A wrist joint's frameless motor needs a body. Heights run from the face of the plate it stands on, whose 66 mm recess centres it and whose six M2.5 threads lie on a 61 mm circle. The stator is 50 mm across and stands at 5.5 to 19.5 mm; its windings, 46.8 mm across, reach 4 mm beyond each end, and their three leads must get out sideways. The rotor's rear bearing, 17 x 26 x 5 mm, begins at 24.5 mm and needs 0.1 mm of end float. On the back, at 31.5 mm, sit a 42 mm brake with three M2.5 screws on a 35 mm circle, and three board posts with 4 mm M2.5 studs on 48.5 mm. Seen from the back and counted anticlockwise from one of the plate's six threads, the first brake screw lies at 90 degrees, the first post at 45, and the board's socket for the motor's leads at 240. Motor and brake each give about 0.4 N m. The joint's housing is 69 mm in bore, and wires need 6 mm beside the stator. 300 a year.

Stator and bearing must share one axis or the air gap runs uneven, so I put both seats in one turned piece of 6061, which also draws heat from the windings. The stator is bonded into a 50.06 mm bore and stops on a step. Beyond the step the bore is 48.4 mm and clears the windings.

The outside is 54.5 mm. That leaves a 2.2 mm wall, ample for 0.4 N m, and just over 7 mm to the housing for the wires. A 3 mm flange fits the plate's recess and takes the six M2.5 fixings.

The floor is 7 mm thick because it has three jobs. From inside it holds the bearing in a 5.1 mm deep seat, whose extra 0.1 mm is the end float, against a 1.9 mm lip. From behind it takes the brake's screws right through and the posts' studs in blind threads. A 3.5 mm hole in the side, between stator and floor, lets the leads out.

The part in build123d (millimetres):

```python
"""Small motor cup. The face of the plate on which it stands lies at z = 2, so each z here is 2 more than the height in the brief."""

import functools
import math
from collections import namedtuple
from types import SimpleNamespace
from build123d import *

PITCH = {2.5: 0.45, 3: 0.5, 4: 0.7, 5: 0.8, 6: 1, 8: 1.25, 12: 1.75, 14: 1, 20: 1.5, 22: 1.5}  # M14 to M22 are fine threads
CLEAR = {2.5: 2.9, 3: 3.4, 4: 4.5, 5: 5.5, 6: 6.6, 8: 9}
BREAK = 0.5  # lead-in chamfers
SLIP = 0.04
BOND = 0.06
BOARD_T = 1.6
READER = (5, 5, 1)
RING_T = 4
RING_GAP = 0.5
END_FLOAT = 0.1  # each rotor bearing takes the gear's thrust one way, against a shoulder; the cup's seat is bored to suit
PLUG_ANGLES = {"window": 0, "window signal": 0, "tube": 90, "tube signal": 215, "motor": 240, "brake": 120}  # on a driver board
STANDOFF_ANGLE = 45
CABLE_PLATE_T = 2


def joint(**sizes):
    """One size of joint. z runs along its axis from the middle of the port toward the cap, and the port looks along +x."""
    j = SimpleNamespace(**sizes)
    j.z_flange = j.out - j.socket
    j.z_end = j.out + j.gap
    j.z_roller = j.z_end + j.retainer_t
    j.z_disc = j.z_roller + j.roller[2]
    j.z_boss = j.z_disc + j.disc_t
    j.z_spline = j.z_boss + j.cup_l
    j.z_plate = j.z_spline + j.spline_w
    j.z_motor = j.z_plate + j.plate_t
    j.z_stack = j.z_motor + 1.5 + j.winding
    j.z_floor = j.z_stack + j.stack + j.winding + 1
    j.z_back = j.z_floor + j.floor_t
    j.z_board = j.z_back + j.standoff
    j.z_rotor_ring = j.z_board - READER[2] - RING_GAP - RING_T
    j.z_output_ring = j.z_board + BOARD_T + READER[2] + RING_GAP
    j.z_wires = j.z_output_ring + RING_T + RING_GAP + CABLE_PLATE_T
    j.z_pillar = j.z_motor + j.cup_flange[1] + j.pillar
    j.z_shaft = j.z_plate - 0.5
    j.z_web = j.z_spline + j.pilot_h
    j.z_guide = j.z_stack + j.stack - j.guide[2]
    j.z_spigot = j.z_boss + j.boss[2] - 1
    j.tube_bore = round(j.tube[0] - 2 * j.tube[1], 1)
    j.wave_pilot = j.guide[1] + 0.5
    j.plugs = dict(zip(PLUG_ANGLES, j.plugs))  # how far out each socket lies
    return j


SMALL = joint(
    name="Small", r=38, port=50, port_r=37, blend=5, out=-52, gap=0.5, seam=27, top=66,
    wall=3.5, window=26, skirt=70, gear_room=46,
    pilot=66, socket=8.5, band=(72, 9, 2.5), bolts=8, bolt=3, bolt_l=8, dowel=(3, 8), dowel_r=29.5, collar_bore=52, pilot_h=2.5,
    roller=(30, 55, 10), out_seal=(37, 48, 3), retainer_t=3.5, retainer_pcd=61.5, retainer_n=6, retainer_m=3, retainer_l=8,
    disc_t=2.5, boss=(13, 27, 4), boss_pcd=20, boss_n=6, boss_m=4, boss_l=16, boss_pin=(3, 10), cup_l=21.5, teeth_d=43.2,
    spline_d=60, spline_w=6.5, spline_pcd=54, spline_n=6, spline_m=3, spline_l=20,
    wave_web=3.5, wave_pcd=20, wave_n=3, wave_l=8, tube=(10.2, 1), guide=(10, 15, 4),
    plate_d=68, plate_t=9.5, seal=(25, 32, 4), front=(25, 32, 4), rear=(17, 26, 5), shaft_bore=12,
    motor_d=50, stack=14, winding=4, air_d=35, rotor_bore=26, rim=1.6,
    cup_d=54.5, cup_flange=(66, 3), cup_pcd=61, floor_t=7, m=2.5, cup_screw_l=8, stud=4, pillar=45, cap_screw_l=16,
    brake=(16, 42, 9), brake_pcd=35, brake_l=14, ring=(15, 26), standoff=15, board_d=64, board_pcd=48.5, plugs=(21.5, 21.5, 26.5, 26.5, 26.5, 26.5), motor_wire=1, key_angle=180)
X = Vector(1, 0, 0)
Z = Vector(0, 0, 1)


def frame(origin, x, z):
    return Plane(origin, x_dir=x, z_dir=z).location


def point(place, x=0, y=0, z=0):
    return (place * Pos(x, y, z)).position


def way(place, x=0, y=0, z=1):
    return point(place, x, y, z) - place.position


def circle(pcd, n, start=0):
    return [(pcd / 2 * math.cos(a), pcd / 2 * math.sin(a)) for a in (math.radians(start + 360 * k / n) for k in range(n))]


def on(place, spots, z=0):
    return [place * Pos(x, y, z) for x, y in spots]


HOME = Location()
Bore = namedtuple("Bore", "at along d depth through tap tap_depth sink seat ream", defaults=(0, 0, 0, None, 0))


def plain(places, d, depth, through=True):
    """Holes that go down from each place, against its z."""
    return [Bore(p.position, way(p, z=-1), d, depth, through) for p in places]


def tapped(places, m, reach, through=False):
    """Threads for a screw that reaches so far in; in a through hole, reach is the wall."""
    thread = reach if through else math.ceil(2 * (reach + 1.5 * PITCH[m])) / 2
    depth = reach if through else thread + math.ceil(4 * PITCH[m]) / 2
    return [h._replace(tap=m, tap_depth=thread) for h in plain(places, round(round((m - PITCH[m]) * 20) / 20, 2), depth, through)]


def section(profile):
    """A half section for revolving, from (r, z) corners; a third number is a chamfer."""
    with BuildSketch(Plane.XZ) as half:
        Polygon(*broken(profile), align=None)
    return half.sketch


def broken(profile):
    corners = []
    for before, here, after in zip(profile[-1:] + profile, profile, profile[1:] + profile[:1]):
        for other in (before, after) if len(here) > 2 else ():
            part = here[2] / math.dist(here[:2], other[:2])
            corners.append((here[0] + (other[0] - here[0]) * part, here[1] + (other[1] - here[1]) * part))
        if len(here) == 2:
            corners.append(here)
    return corners


def turned(profile):
    with BuildPart() as piece:
        revolve(section(profile), Axis.Z)
    return piece.part


@functools.cache
def cutter(d, depth, through, tap, tap_depth, sink, seat, ream):
    """What drill, tap, reamer and countersink take out, with z along the hole. Threads are plain, at the major diameter."""
    r, past = (tap or ream or d) / 2, 0.6
    mouth = [(sink / 2, -past), (sink / 2, 0), (r, sink / 2 - r)] if sink else [(seat[0] / 2, -past), (seat[0] / 2, seat[1]), (r, seat[1])] if seat else [(r, -past)]
    step = [(r, tap_depth), (d / 2, tap_depth), (d / 2, depth)] if 0 < tap_depth < depth else [(r, depth)]
    end = [(r, depth + past), (0, depth + past)] if through else [*step, (0, depth + 0.3 * d)]
    return turned([(0, -past), *mouth, *end])


def drill(holes):
    add([Plane(h.at, z_dir=h.along).location * cutter(*h[2:]) for h in holes], mode=Mode.SUBTRACT)


def motor_cup_profile(j):
    seat, room, lip, rim = (j.motor_d + BOND) / 2, j.motor_d / 2 - j.rim / 2, j.rear[1] / 2 - 2, (j.cup_flange[0] - SLIP) / 2
    floor = j.z_floor + j.rear[2] + END_FLOAT
    return [(seat, j.z_motor, BREAK), (rim, j.z_motor, 0.3), (rim, j.z_motor + j.cup_flange[1], 0.3), (j.cup_d / 2, j.z_motor + j.cup_flange[1]), (j.cup_d / 2, j.z_back, 0.3),
            (lip, j.z_back, 0.3), (lip, floor), (j.rear[1] / 2, floor), (j.rear[1] / 2, j.z_floor, BREAK), (room, j.z_floor),
            (room, j.z_stack + j.stack), (seat, j.z_stack + j.stack)]


def standoff_spots(j):
    return circle(j.board_pcd, 3, STANDOFF_ANGLE)


def brake_spots(j):
    return circle(j.brake_pcd, 3, 90)


def lead_exit(j):
    """Where the motor's leads leave the cup."""
    return Rot(0, 0, PLUG_ANGLES["motor"]) * frame((j.cup_d / 2, 0, j.z_floor - j.winding / 2 - 0.7), Z, X)


def motor_cup_holes(j):
    return {"back": plain(on(HOME, circle(j.cup_pcd, 6), j.z_motor + j.cup_flange[1]), CLEAR[j.m], j.cup_flange[1])
            + tapped(on(HOME, brake_spots(j), j.z_back), j.m, j.floor_t, True) + tapped(on(HOME, standoff_spots(j), j.z_back), j.m, j.stud),
            "side": plain([lead_exit(j)], j.winding - 0.5, (j.cup_d - j.motor_d + j.rim) / 2)}


profile = motor_cup_profile(SMALL)
holes = sum(motor_cup_holes(SMALL).values(), [])

with BuildPart() as piece:
    revolve(section(profile), Axis.Z)
    drill(holes)

result = piece.part
```
